- Covers the front cylinder of a twin-cylinder vacuum pump and connects both cylinders to the user's hoses. 20,000 a year.
- In mm from the cylinder axis and the valve plate's top; left and right as seen from the front.
- Valve plate: 77 × 65, M5 screws 65 × 50 apart. Intake port 17 to the left, exhaust port 15 to the right. Its seal groove, 2.7 wide, has a loop 66.8 × 57.8, a bar between the ports and an 8 mm eye at the centre. A 2.5 dowel stands 3.5 high, 28.5 right and 29.3 back.
- Two tubes from the rear: 12.9 diameter, 13 left and right, 10.5 up, ending 29 from the axis. Each has a 1.5 O-ring in a 10.7 groove.
- Hoses: two female G1/4 in front. An R1/8 fitting must also reach the outlet.
- The inlet side sees 90 kPa of vacuum.

Two chambers, six openings and a flat seal face make this a die casting. A380 is cast with its bosses; then the face is machined, the sockets are bored and the ports tapped.

A 3.6 mm wall divides inlet from outlet and covers the 2.7 mm seal groove beneath it. An 11 mm post at the centre closes on the seal's eye. The roof is 2.5 mm thick over a chamber about 29 mm wide: 0.5 × 0.09 × 29² / 2.5² = 6 MPa at most.

The tube sockets are 13 mm in diameter and 7 mm deep. They squeeze the O-rings from 1.5 to 1.15 mm, or 23%, and a flared mouth leads them in. Bosses of 20 mm leave about 3.3 mm of metal round the G1/4 threads. Each side has a G1/8 port; the right one takes the outlet fitting and the left one a plug.

The walls are scooped out round the screws, so their heads sit low on a 5 mm flange. The dowel's hole is 2.8 mm wide. Cast arrows show the flow.

CAD program (CadQuery, mm):

```python
"""Front head."""

import math
import cadquery as cq

BLOCK_W, BLOCK_D, BLOCK_R = 77, 65, 6.5  # outline of head flange, valve plate and cylinder frame
SCREW_X, SCREW_Y = 32.5, 25
SCREWS = [(i * SCREW_X, j * SCREW_Y) for i, j in ((-1, -1), (1, -1), (1, 1), (-1, 1))]
M5_CLEAR = 5.5
STOCK, WALL, DRAFT, CORE_DRAFT = 0.5, 3, 1.5, 2.5  # of the die castings
FLANGE_T, HEAD_H, ROOF_T = 5, 21, 2.5
HEAD_X, HEAD_Y, SIDE_R, END_R, SCOOP_R = 35, 30.5, 150, 100, 6.3
DIVIDER, POST_D = 3.6, 11  # wall between inlet and outlet chamber
RIB_PITCH, RIB_W, RIB_H = 4.85, 2.2, 1.2
RIB_LENGTHS = (57.5, 56.5, 42.5, 54, 52.5, 38, 34)  # from the middle outward
PORT_X, PORT_Z, BOSS_D, BOSS_ROOT, BLEND = 13, 10.5, 20, 0.3, 1.5
END_FACE, SIDE_FACE = 35.5, 40  # faces of the bosses
END_CORE, SIDE_CORE, CORE_DEPTH = 11.2, 8, 6  # blind as cast, so that one die serves both heads
G14 = 13.157
G18 = 9.728
PORT_DEPTH, SOCKET_DEPTH = 13, 7
TUBE_D, TUBE_BORE = 13, 9
DOWEL = (28.5, 29.3)
DOWEL_CLEAR, DOWEL_DEPTH = 2.8, 3.8

UP = cq.Vector(0, 0, 1)
SIDE_CENTER = cq.Vector(HEAD_X - SIDE_R, 0, 0)  # of the bow at +x
END_CENTER = cq.Vector(0, HEAD_Y - END_R, 0)  # of the bow at +y


def polar(r, angle, z=0):
    return cq.Vector(r * math.cos(math.radians(angle)), r * math.sin(math.radians(angle)), z)


def peg(at, along, d, length, draft=0):
    """A round boss or hole that narrows by its draft."""
    if draft:
        tip = d / 2 - length * math.tan(math.radians(draft))
        return cq.Workplane(obj=cq.Solid.makeCone(d / 2, tip, length, at, along))
    return cq.Workplane(obj=cq.Solid.makeCylinder(d / 2, length, at, along))


def above(z):
    """All the space above a height."""
    return cq.Workplane("XY", origin=(0, 0, z)).box(120, 120, 60, centered=(True, True, False))


def drafted(outline, z, height):
    """The outline raised from z, its walls leaning in."""
    lean = height * math.tan(math.radians(CORE_DRAFT))
    return cq.Workplane(obj=cq.Solid.makeLoft([outline(0, z), outline(lean, z + height)], True))


def meet(a, ra, b, rb):
    """The crossing of two circles on the right of the way from a to b."""
    way = b - a
    along = (way.Length**2 + ra**2 - rb**2) / (2 * way.Length)
    unit = way.normalized()
    return a + unit * along + unit.cross(UP) * math.sqrt(ra**2 - along**2)


def toward(a, b, r):
    """The point at distance r from a, on the ray through b."""
    return a + (b - a).normalized() * r


def middle(center, a, b):
    """The middle of the arc from a to b."""
    return toward(center, (a + b) * 0.5, (a - center).Length)


def flip(points, x, y):
    """The points mirrored by the signs of x and y."""
    return [cq.Vector(p.x * x, p.y * y, 0) for p in points]


def arcs(path, points):
    """The path continued by arcs, each given by its middle and its end."""
    for mid, end in zip(points[::2], points[1::2]):
        path = path.threePointArc(mid, end)
    return path


def head_corner(inset, r):
    """Ends and middles of the arcs round the scoop at +x +y, from the side to the end of the head."""
    screw = cq.Vector(SCREW_X, SCREW_Y, 0)
    side_r, end_r, scoop_r = SIDE_R - inset, END_R - inset, SCOOP_R + inset
    first = meet(SIDE_CENTER, side_r - r, screw, scoop_r + r)
    second = meet(screw, scoop_r + r, END_CENTER, end_r - r)
    a = toward(SIDE_CENTER, first, side_r)
    b = toward(screw, first, scoop_r)
    c = toward(screw, second, scoop_r)
    d = toward(END_CENTER, second, end_r)
    return [a, middle(first, a, b), b, middle(screw, b, c), c, middle(second, c, d), d]


def head_outline(inset, z):
    """The head's wall: four bowed sides, scooped out round the screws."""
    corner = head_corner(inset, 4 - inset)
    side = cq.Vector(HEAD_X - inset, 0, 0)
    end = cq.Vector(0, HEAD_Y - inset, 0)
    points = (
        corner
        + [end]
        + flip(corner[::-1], -1, 1)
        + [side * -1]
        + flip(corner, -1, -1)
        + [end * -1]
        + flip(corner[::-1], 1, -1)
        + [side, corner[0]]
    )
    path = cq.Workplane("XY", origin=(0, 0, z)).moveTo(corner[0].x, corner[0].y)
    return arcs(path, points[1:]).close().val()


def chamber_outline(inset, z):
    """The room at +x, between wall, divider and post."""
    r = 2 - inset
    wall = WALL + inset
    x = DIVIDER / 2 + inset
    post_r = POST_D / 2 + inset
    corner = head_corner(wall, r)

    end_y = END_CENTER.y + math.sqrt((END_R - wall - r) ** 2 - (x + r) ** 2)
    end_round = cq.Vector(x + r, end_y, 0)
    end = toward(END_CENTER, end_round, END_R - wall)
    end_line = cq.Vector(x, end_y, 0)

    post_y = math.sqrt((post_r + r) ** 2 - (x + r) ** 2)
    post_round = cq.Vector(x + r, post_y, 0)
    post = toward(cq.Vector(0, 0, 0), post_round, post_r)
    post_line = cq.Vector(x, post_y, 0)

    outer = corner + [middle(END_CENTER, corner[-1], end), end, middle(end_round, end, end_line), end_line]
    inner = [post_line, middle(post_round, post_line, post), post]

    path = cq.Workplane("XY", origin=(0, 0, z)).moveTo(corner[0].x, corner[0].y)
    path = arcs(path, outer[1:]).lineTo(x, post_y)
    path = arcs(path, inner[1:] + [cq.Vector(post_r, 0, 0)] + flip(inner[::-1], 1, -1)).lineTo(x, -end_y)
    path = arcs(path, flip(outer[::-1], 1, -1)[1:] + [cq.Vector(HEAD_X - wall, 0, 0), corner[0]])
    return path.close().val()


def head_bosses():
    """Face, outward way, length beyond the flange and cored diameter of each of the six."""
    ends = [
        (cq.Vector(i * PORT_X, j * END_FACE, PORT_Z), cq.Vector(0, j, 0), END_FACE - BLOCK_D / 2 + BOSS_ROOT, END_CORE)
        for i in (-1, 1)
        for j in (-1, 1)
    ]
    return ends + [
        (cq.Vector(i * SIDE_FACE, 0, PORT_Z), cq.Vector(i, 0, 0), SIDE_FACE - BLOCK_W / 2 + BOSS_ROOT, SIDE_CORE)
        for i in (-1, 1)
    ]


def is_root(edge):
    """Whether a boss meets the wall in this edge."""
    box = edge.BoundingBox()
    return (
        FLANGE_T / 2 + 0.1 < box.zmax < HEAD_H
        and max(-box.xmin, box.xmax) < BLOCK_W / 2 - 2 * BOSS_ROOT
        and max(-box.ymin, box.ymax) < BLOCK_D / 2 - 2 * BOSS_ROOT
    )


def head_wall(body):
    """The body above the flange, with the arched roots of the bosses blended into it."""
    wall = body
    top = polar(BOSS_D / 2, CORE_DRAFT)
    foot = top + polar(12, 270 + CORE_DRAFT)
    for face, out, proud, core in head_bosses():
        arch = (
            cq.Workplane(cq.Plane(face - out * proud, UP.cross(out), out))
            .moveTo(top.x, top.y)
            .threePointArc((0, BOSS_D / 2), (-top.x, top.y))
            .lineTo(-foot.x, foot.y)
            .lineTo(foot.x, foot.y)
            .close()
            .extrude(-7)
        )
        wall = wall.union(arch)
    wall = wall.intersect(above(FLANGE_T / 2))
    return wall.edges().filter(is_root).fillet(BLEND).cut(above(HEAD_H))


def head_casting():
    ribs = cq.Workplane("XY", origin=(0, 0, HEAD_H))
    for k, length in enumerate(RIB_LENGTHS):
        ribs = ribs.rarray((2 * k + 1) * RIB_PITCH, 1, 2, 1).slot2D(length, RIB_W, 90).extrude(RIB_H, taper=8)
    ribs = ribs.faces(">Z").edges().fillet(0.6)

    body = drafted(head_outline, 0, HEAD_H + 2 * BLEND)
    head = (
        cq.Workplane("XY", origin=(0, 0, -STOCK))
        .placeSketch(cq.Sketch().rect(BLOCK_W, BLOCK_D).vertices().fillet(BLOCK_R))
        .extrude(FLANGE_T + STOCK, taper=DRAFT)
        .union(body.cut(above(FLANGE_T + 2)))
    )
    head = head.edges().filter(lambda e: abs(e.Center().z - FLANGE_T) < 0.1).fillet(0.8)
    head = head.union(head_wall(body))

    # web between the end bosses
    web = cq.Workplane("XY", origin=(0, 0, FLANGE_T - 2)).box(
        PORT_X + 2, 2 * END_FACE - 2, WALL, centered=(True, True, False)
    )
    head = head.union(web)

    for face, out, proud, core in head_bosses():
        boss = (
            peg(face - out * proud, out, BOSS_D, proud, CORE_DRAFT)
            .faces(cq.selectors.NearestToPointSelector(face.toTuple()))
            .edges()
            .fillet(0.6)
        )
        head = head.union(boss).cut(peg(face, out * -1, core, CORE_DEPTH, 4))

    room = drafted(chamber_outline, -STOCK, HEAD_H - ROOF_T + STOCK).faces(">Z").edges().fillet(0.8)
    head = head.cut(room).cut(room.mirror("YZ")).union(ribs)

    lands = (
        cq.Sketch()
        .push([(-2.5 * RIB_PITCH, 0), (2.5 * RIB_PITCH, 0)])
        .rect(2 * RIB_PITCH, 11)
        .reset()
        .rect(RIB_PITCH, 14)
        .push([(k * RIB_PITCH, end * (5.5 if k else 7)) for k in (-3, -2, 0, 2, 3) for end in (-1, 1)])
        .circle(1.5, mode="s")  # the grooves between the ribs end round
        .reset()
        .circle(5)
        .clean()
    )
    head = head.union(cq.Workplane("XY", origin=(0, 0, HEAD_H)).placeSketch(lands).extrude(RIB_H, taper=8))

    # flow arrows
    arrow = [(-0.8, -2.6), (0.8, -2.6), (0.8, 0.4), (1.6, 0.4), (0, 2.6), (-1.6, 0.4), (-0.8, 0.4)]
    for side in (-1, 1):
        head = head.union(
            cq.Workplane("XY", origin=(side * 2.5 * RIB_PITCH, -24.8, HEAD_H))
            .polyline([(-side * x, -side * y) for x, y in arrow])
            .close()
            .extrude(0.9)
        )

    head = head.cut(peg((0, 0, HEAD_H + RIB_H), (0, 0, -1), 5.2, 2, 8))
    return head.cut(peg((0, 0, -STOCK), (0, 0, 1), 5.2, HEAD_H - WALL, CORE_DRAFT))  # cored post


front = True

inward = 1 if front else -1
head = head_casting().intersect(above(0))
for x, y in SCREWS:
    head = head.cut(peg((x, y, 0), (0, 0, 1), M5_CLEAR, FLANGE_T))
head = head.cut(peg((*DOWEL, 0), (0, 0, 1), DOWEL_CLEAR, DOWEL_DEPTH))
for side in (-1, 1):
    mouth = (side * PORT_X, inward * END_FACE, PORT_Z)
    head = head.cut(peg(mouth, (0, -inward, 0), TUBE_D, SOCKET_DEPTH))
    head = head.cut(peg(mouth, (0, -inward, 0), TUBE_D + 1, 2, 30))  # lead-in for the O-ring
    head = head.cut(peg(mouth, (0, -inward, 0), TUBE_BORE, PORT_DEPTH))
    if front:
        head = head.cut(peg((side * PORT_X, -END_FACE, PORT_Z), (0, 1, 0), G14, PORT_DEPTH))
        head = head.cut(peg((side * SIDE_FACE, 0, PORT_Z), (-side, 0, 0), G18, PORT_DEPTH))

result = head
```
